Drive wheel body for a light tethered car. Two a year.

Datum: the wheel's inner face, on its axis.
- A rubber tread, 2 mm thick and 12 mm wide, goes round it and must run at 136 mm diameter.
- The hub's flange, 36 mm across, holds it from the inner side with three 3 mm screws on a 27 mm circle. They reach 8.5 mm deep.
- The hub's spigot, 12 mm in diameter, enters 5.5 mm and centres the wheel.
- A 0.5 mm cover, 116 mm across, lies between flange and wheel.
- It carries 8 N, and 1.4 N m at the motor's peak.
- The outer face is seen by the public and should be plain.
- The whole car is short of mass allowance, so keep it light.

Tread and spigot settle the outline: 132 mm across and 12 mm thick. The freedom is in the inside. I rout it from plywood, which takes screws directly, and paint it.

The cover hides the inner face, so I cut a ring-shaped pocket behind it, from 46 to 114 mm diameter and 9.5 mm deep. That removes half of the disc's volume. It leaves a 2.5 mm web as the plain outer face, a 9 mm rim under the tread, and a 46 mm boss, wider than the hub's flange. The cover overlaps the rim by 1 mm all round.

At the peak each screw takes 1.4 / (3 × 0.0135) = 35 N, little for a 3 mm screw in plywood. Pilot holes are 2.1 mm and 9 mm deep, so 3 mm of wood remains and no point shows outside. The centre socket is 12.2 mm wide and 6.5 mm deep. The spigot therefore never bottoms, and the flange seats first.

The part in OpenSCAD (millimetres):

```openscad
// Wheel disc.

$fn = 192;

eps = 0.01;

WHEEL_D = 136;
WHEEL_T = 12;
TREAD_T = 2;
WHEEL_POCKET_D = [46, 114];  // behind the cover
WHEEL_POCKET_L = 9.5;
HUB_PCD = 27;
WHEEL_PILOT_D = 2.1;
WHEEL_PILOT_L = 9;
WHEEL_SOCKET_D = 12.2;
WHEEL_SOCKET_L = 6.5;

module pocket() {
    translate([0, 0, -eps])
        linear_extrude(WHEEL_POCKET_L + eps)
            difference() {
                circle(d = WHEEL_POCKET_D[1]);
                circle(d = WHEEL_POCKET_D[0]);
            }
}

module disc() {
    difference() {
        cylinder(r = WHEEL_D / 2 - TREAD_T, h = WHEEL_T);

        translate([0, 0, -eps])
            cylinder(d = WHEEL_SOCKET_D, h = WHEEL_SOCKET_L + eps);

        pocket();

        for (a = [0, 120, 240])
            rotate([0, 0, a])
                translate([HUB_PCD / 2, 0, -eps])
                    cylinder(d = WHEEL_PILOT_D, h = WHEEL_PILOT_L + eps);
    }
}

disc();
```
